Please design the steel core that carries one row of magnets in a servo motor's rotor. Two sit end to end on each shaft, so 24,000 are needed a year.

Shaft: 15.98 js5, with a 3 × 3 × 10 key whose top stands 9.19 from the axis. The core is 19 long, which is half the stator's stack.

Magnets: eight, evenly spaced, flat-backed, 9.8 wide, 18.8 long and 3 thick in the middle. They are bonded on, and a 0.2 band over them brings the rotor to 32 outside. The core closes their magnetic circuit; the field in it hardly changes as it turns.

It runs at 6000 rpm and passes 1.53 N m at peak, at up to about 105 °C. The magnets must sit evenly, or the motor runs roughly.

Since the field in the core is nearly steady, it needn't be laminated. A straight prism with a keyway is an easy shape to press from iron powder and sinter, and only the bore needs grinding, to 16 H7. That leaves about 0.02 on the shaft for adhesive.

The magnets' backs lie at 16 − 0.2 − 3 = 12.8 from the axis, so the core is an octagon, 25.6 across its flats. With corners of R0.8, each flat is 9.9 wide and carries the 9.8 magnet fully.

The keyway is 3.1 wide and reaches 9.4 from the axis, 0.2 above the key. It lies under the middle of a flat and leaves 3.4 of steel there. At peak the key's side carries 1530 / 8 = 191 N on about 7 × 1 mm, or 27 MPa, even if the adhesive does nothing.

The part in build123d (millimetres):

```python
"""Rotor core."""

from functools import cache
from build123d import *

ROTOR_BORE = 16
CORE_KEYWAY_W, CORE_KEYWAY_TO = 3.1, 9.4
STACK_L = 38
PUNCH_R = 0.3
POLES = 8
ROTOR_FLATS = 25.6
ROTOR_CORE_L = STACK_L / 2


def rotor_core_bore(stock=0.0):
    """With the keyway under the middle of a magnet."""
    with BuildSketch() as bore:
        Circle(ROTOR_BORE / 2 - stock)
        Rectangle(CORE_KEYWAY_TO, CORE_KEYWAY_W, align=(Align.MIN, Align.CENTER))
        fillet(bore.vertices().group_by(Axis.X)[-1], PUNCH_R)
    return bore.sketch


@cache
def make_rotor_core():
    with BuildPart() as core:
        with BuildSketch() as section:
            RegularPolygon(ROTOR_FLATS / 2, POLES, major_radius=False, rotation=180 / POLES)
            fillet(section.vertices(), 0.8)
            add(rotor_core_bore(), mode=Mode.SUBTRACT)
        extrude(amount=ROTOR_CORE_L)
    return core.part


result = make_rotor_core()
```
